The whole robot stands on this part. Datum: the floor on the vertical main axis, x forward.

Below are eight M20 anchors at (±295, ±215) and (±215, ±295), and two 20 mm pins at (0, ±303). At z = 390 the main reducer's output faces down. Its rim is 256 mm across, with 18 M10 threads on a 232 mm circle, six M16 on 176, and a hole for a 10 mm clocking pin at x = 112. Its screws must come from below.

At 185° from x, at z = 280, a stop lever 32 mm wide turns on a 20 mm pin, with its inner face 174 mm from the axis. Two 25 mm buffer pins, 86 mm higher and 79 mm to each side, take up to 56 kN. A drum of 556 mm bore starts at z = 40, where a connector box also stands on four M8 at x = -405 and -340, y = ±135. Six M6 hold the drum at z = 55, at ±20°, ±90° and ±160° from x. On top of the foot, an M6 at (-134, 143) holds a cable clip, and another at (-300, -170) the earth lead. A zeroing gauge stands at z = 394, 177.5 mm from the axis at -142°, on two M5 38 mm apart.

As the robot turns, the bend of its cables rolls round this part, from 60° left of x to 125° right of it. There, between z = 200 and 330, it needs everything beyond radius 178. Loads: 7,800 N m twisting, 10,000 N m tipping. 400 a year.

The load is a tipping moment on a tall hollow post, and stiffness counts more than weight here. That suits grey iron, sand cast over one core and milled from above and below. The stop pins' seats are bored from the rear, and the threads for the drum from all round.

The pedestal is a cone with an 18 mm wall, about 336 mm across at the top. There 10,000 N m makes less than 8 MPa. It is open below, so the reducer's screws go up through a 22 mm top plate. A recess 4 mm deep centres the reducer's rim. As the core leaves it, the plate's underside is neither flat nor true enough for the heads of screws that hold the whole robot. So it is cast with 4 mm of stock, and milled from below to leave the 22 mm, 250 mm across; the outermost heads reach 248 mm. The same cut runs up past the buffer pins' bosses inside, which are cast only 1 mm clear of it, and trims them where the core has shifted by more.

The foot is 660 mm square and 40 mm thick. Its sole is relieved by 7 mm inside a 520 mm circle, so it bears at the outside, near the anchors. The anchor most loaded by tipping pulls 10,000 × 0.625 / 1.40 = 4.5 kN. A tail at the rear carries the connector box.

A pad 248 mm wide runs up the pedestal's rear for the stop pins, and leaves 33 mm of iron beside each. As cast, its face comes within 1.3 mm of the lever's lower end, while a sand casting of this size varies by 1 to 2 mm, so the lever could jam. So that face is milled flat from the rear, 170 mm from the axis, from z = 255 up to where its draft takes it further in, at about z = 341. This leaves 4 mm to the lever, and at least 16 mm of the pedestal's wall behind the face. A low rim is tapped M6 for the drum's screws.

The model, in CadQuery:

```python
"""Base frame."""

import math
import cadquery as cq

DRAFT = math.tan(math.radians(2))
STOCK = 4  # on the machined faces of castings
REAM_STOCK = 0.3
DRILL_POINT = 0.3
SEAT_LEAD = 0.8
LEAD_SLOPE = math.tan(math.radians(30))
PITCH = {5: 0.8, 6: 1, 8: 1.25}
CLEAR = {6: 6.6, 10: 11, 16: 17.5, 20: 22}
UP = (0, 0, 1)
CENTRE = [(0, 0)]


def polar(r, angle):
    return r * math.cos(math.radians(angle)), r * math.sin(math.radians(angle))


def circle(d, count, first=0):
    return [polar(d / 2, first + k * 360 / count) for k in range(count)]


def grid(xs, ys):
    return [(x, y) for x in xs for y in ys]


def level(z):
    """The face that looks up at height z."""
    return cq.Plane.XY((0, 0, z))


def radial(r, angle, z):
    """The face that looks outward from the z axis."""
    return cq.Plane((*polar(r, angle), z), UP, (*polar(1, angle), 0))


GAUGE_NOSE = 13
GAUGE_GAP = 2
GAUGE_SCREWS = grid((0,), (-19, 19))

SHOULDER_BODY, SHOULDER_LENGTH, SHOULDER_NOTCH = 325, 100, 142
OUTPUT_D, OUTPUT_RECESS, OUTPUT_PLATE = 256, 4, 22
OUTPUT_M10 = [polar(116, 60 + group + step) for group in (0, 120, 240) for step in (-35, -21, -7, 7, 21, 35)]
OUTPUT_M16 = [polar(88, 60 + group + step) for group in (0, 120, 240) for step in (-11, 11)]
OUTPUT_DOWEL, DIAMOND_PIN, DIAMOND_SHANK = [polar(112, 0)], 10, 12

FOOT, FOOT_HEIGHT, FOOT_TAIL, TAIL_WIDTH = 660, 40, 440, 300
COLUMN_Z = 490
SOLE_RELIEF = (520, 7)
PEDESTAL_TOP, PEDESTAL_D, PEDESTAL_WALL = COLUMN_Z - SHOULDER_LENGTH, 360, 18
PEDESTAL_LEAN = 2 * DRAFT * (PEDESTAL_TOP - FOOT_HEIGHT)
ANCHORS = grid((-295, 295), (-215, 215)) + grid((-215, 215), (-295, 295))
DRUM_R = 278
RIM_HEIGHT = 28
RIM_WIDTH = 18
DRUM_SCREWS = (-70, 0, 70)
DRUM_SCREW_Z = 55
DRUM_SEAM = 0
BOX_BACK = -425
BOX_DEPTH = 105
BOX_SCREWS = grid((BOX_BACK + 20, BOX_BACK + BOX_DEPTH - 20), (-135, 135))
BASE_EARTH = [(-300, -170)]
A1_STOP = 185
STOP_PAD = 168
STOP_PAD_WIDTH = 248
STOP_FACE, STOP_FACE_Z, STOP_FACE_HEIGHT = 170, 255, 150  # milled behind the lever: from the axis, its lower edge, and the cutter's way up past the top
LEVER_R = 174
LEVER_Z = 280
LEVER_WIDTH = 32
LEVER_LEAN = 22
LEVER_PIVOT, BUFFER_PIN, RING_BUFFER, RING_BUFFER_AT, PIN_FLOOR, PIVOT_FLOOR = 20, 25, 50, 109, 122, 140
BUFFER_UP, BUFFER_OUT = (
    a + b for a, b in zip(polar(RING_BUFFER_AT, LEVER_LEAN), polar((LEVER_WIDTH + RING_BUFFER) / 2, LEVER_LEAN + 90))
)
RING_BUFFERS = [(BUFFER_UP, -BUFFER_OUT), (BUFFER_UP, BUFFER_OUT)]
STOP_SEATS = [(CENTRE, LEVER_PIVOT, PIVOT_FLOOR), (RING_BUFFERS, BUFFER_PIN, PIN_FLOOR)]
BASE_CLIP = 133
BASE_CLIP_R = 196


def outline(w, h, r):
    return cq.Sketch().rect(w, h).vertices().fillet(r)


def pad(w, h, r, root, top):
    """A drafted pad that is w by h at its top."""
    grow = DRAFT * (top - root)
    lower = outline(w + 2 * grow, h + 2 * grow, r + grow).moved(cq.Location((0, 0, root)))
    upper = outline(w, h, r).moved(cq.Location((0, 0, top)))
    return cq.Workplane("XY").placeSketch(lower, upper).loft(ruled=True)


def turned(profile, round_off=()):
    """A solid of revolution from its (diameter, z) outline; round_off lists (corner's number, radius)."""
    points = [(d / 2, z) for d, z in profile]
    half = cq.Sketch().polygon([*points, points[0]])
    for k, r in round_off:
        half = half.vertices(cq.selectors.NearestToPointSelector((*points[k], 0))).fillet(r).reset()
    return cq.Workplane("XZ").placeSketch(half).revolve(360, (0, 0, 0), (0, 1, 0))


def drilled(side, at, d, depth):
    """Flat-ended holes into a face."""
    return cq.Workplane(side).pushPoints(at).circle(d / 2).extrude(-depth)


def tapped(side, at, d, depth):
    """Threads with the core drill's run-out below them."""
    return drilled(side, at, d, depth).union(drilled(side, at, d - PITCH[d], depth + 3 * PITCH[d]))


def base_skin():
    top, rim = PEDESTAL_TOP + OUTPUT_RECESS + STOCK, FOOT_HEIGHT + RIM_HEIGHT
    pedestal = turned(
        [(0, 0), (PEDESTAL_D + 30, 0), (PEDESTAL_D + 30, FOOT_HEIGHT), (PEDESTAL_D, FOOT_HEIGHT), (PEDESTAL_D - PEDESTAL_LEAN, top), (0, top)],
        round_off=[(3, 6)],
    )
    drum_rim = turned([
        (2 * (DRUM_R - RIM_WIDTH), FOOT_HEIGHT),
        (2 * DRUM_R, FOOT_HEIGHT),
        (2 * DRUM_R - 1.1, rim),
        (2 * (DRUM_R - RIM_WIDTH) + 3, rim),
    ])
    stop_pad = (
        pad(80, STOP_PAD_WIDTH, 14, FOOT_HEIGHT, top)
        .translate((STOP_PAD - 40, 0, 0))
        .rotate((0, 0, 0), (0, 0, 1), A1_STOP)
    )
    return (
        pad(FOOT, FOOT, 70, 0, FOOT_HEIGHT)
        .union(pad(200, TAIL_WIDTH, 25, 0, FOOT_HEIGHT).translate((100 - FOOT_TAIL, 0, 0)))
        .union(pedestal)
        .union(drum_rim)
        .union(stop_pad)
    )


def base_room():
    inside, ceiling = PEDESTAL_D - 2 * PEDESTAL_WALL, PEDESTAL_TOP - OUTPUT_PLATE - STOCK
    room = turned(
        [(0, -20), (SOLE_RELIEF[0] + 2, -20), SOLE_RELIEF, (inside + 2, SOLE_RELIEF[1]), (inside - PEDESTAL_LEAN, ceiling), (0, ceiling)],
        round_off=[(2, 4), (3, 8), (4, 12)],
    )
    screw_room = cq.Workplane("XY").circle((OUTPUT_D - 4) / 2).extrude(PEDESTAL_TOP)
    boss_root = PIN_FLOOR - 18
    for at, d, _ in STOP_SEATS:
        for p in at:
            boss = (
                cq.Workplane(radial(boss_root, A1_STOP, LEVER_Z))
                .pushPoints([p])
                .circle((d + 22) / 2)
                .extrude(STOP_PAD - boss_root)
            )
            room = room.cut(boss.cut(screw_room))
    return room


base = base_skin().cut(base_room())

# pedestal top
seat_z = PEDESTAL_TOP + OUTPUT_RECESS
base = base.cut(cq.Workplane(level(seat_z)).circle((PEDESTAL_D + 70) / 2).extrude(STOCK))

# A1 carrier recess and screw holes
base = base.cut(turned([
    (0, PEDESTAL_TOP),
    (OUTPUT_D, PEDESTAL_TOP),
    (OUTPUT_D, seat_z - SEAT_LEAD),
    (OUTPUT_D + 2 * SEAT_LEAD * LEAD_SLOPE, seat_z),
    (0, seat_z),
]))
# A1 screw face: from below, past the buffer pins' bosses
base = base.cut(drilled(level(PEDESTAL_TOP - OUTPUT_PLATE), CENTRE, OUTPUT_D - 6, 30))
carrier = level(PEDESTAL_TOP)
base = (
    base.cut(drilled(carrier, OUTPUT_M10, CLEAR[10], OUTPUT_PLATE + 2))
    .cut(drilled(carrier, OUTPUT_M16, CLEAR[16], OUTPUT_PLATE + 2))
    .cut(drilled(carrier, OUTPUT_DOWEL, DIAMOND_PIN, DIAMOND_SHANK))
    .cut(drilled(carrier, OUTPUT_DOWEL, DIAMOND_PIN - REAM_STOCK, DIAMOND_SHANK + 1))
)

# stop face
base = base.cut(
    cq.Workplane(radial(STOP_FACE, A1_STOP, STOP_FACE_Z + STOP_FACE_HEIGHT / 2))
    .placeSketch(outline(STOP_FACE_HEIGHT, STOP_PAD_WIDTH + 52, 26))
    .extrude(2 * STOCK)
)

# stop pin seats
for at, d, floor in STOP_SEATS:
    depth = LEVER_R - floor + 2
    pin_seat = turned([(0, -depth - DRILL_POINT * d), (d, -depth), (d, 0), (0, 0)]).val()
    for p in at:
        base = base.cut(pin_seat.moved(radial(LEVER_R, A1_STOP, LEVER_Z).location * cq.Location((*p, 0))))

# zeroing gauge screws
gauge_r = SHOULDER_BODY / 2 + GAUGE_GAP + GAUGE_NOSE
gauge_side = cq.Plane((*polar(gauge_r, -SHOULDER_NOTCH), seat_z), (*polar(-1, -SHOULDER_NOTCH), 0), UP)
base = base.cut(tapped(gauge_side, GAUGE_SCREWS, 5, 10))

# foot: anchors, locating pins, fixture screws, box screws, clip screw and earth screw
foot = level(FOOT_HEIGHT)
base = (
    base.cut(drilled(foot, ANCHORS, 40, 2))
    .cut(drilled(foot, ANCHORS, CLEAR[20], FOOT_HEIGHT))
    .cut(drilled(foot, [(0, -303), (0, 303)], 20, FOOT_HEIGHT))
    .cut(drilled(foot, circle(480, 8, 22.5), CLEAR[6], FOOT_HEIGHT + STOCK))
    .cut(tapped(foot, BOX_SCREWS, 8, 16))
    .cut(tapped(foot, [polar(BASE_CLIP_R, BASE_CLIP)], 6, 14))
    .cut(tapped(foot, BASE_EARTH, 6, 10))
)

# drum screws
DRUM_ANGLES = [DRUM_SEAM - 90, DRUM_SEAM + 90]  # the middles of the drum's right and left halves
for half in DRUM_ANGLES:
    for a in DRUM_SCREWS:
        base = base.cut(drilled(radial(DRUM_R, half + a, DRUM_SCREW_Z), CENTRE, 6, RIM_WIDTH))

result = base
```
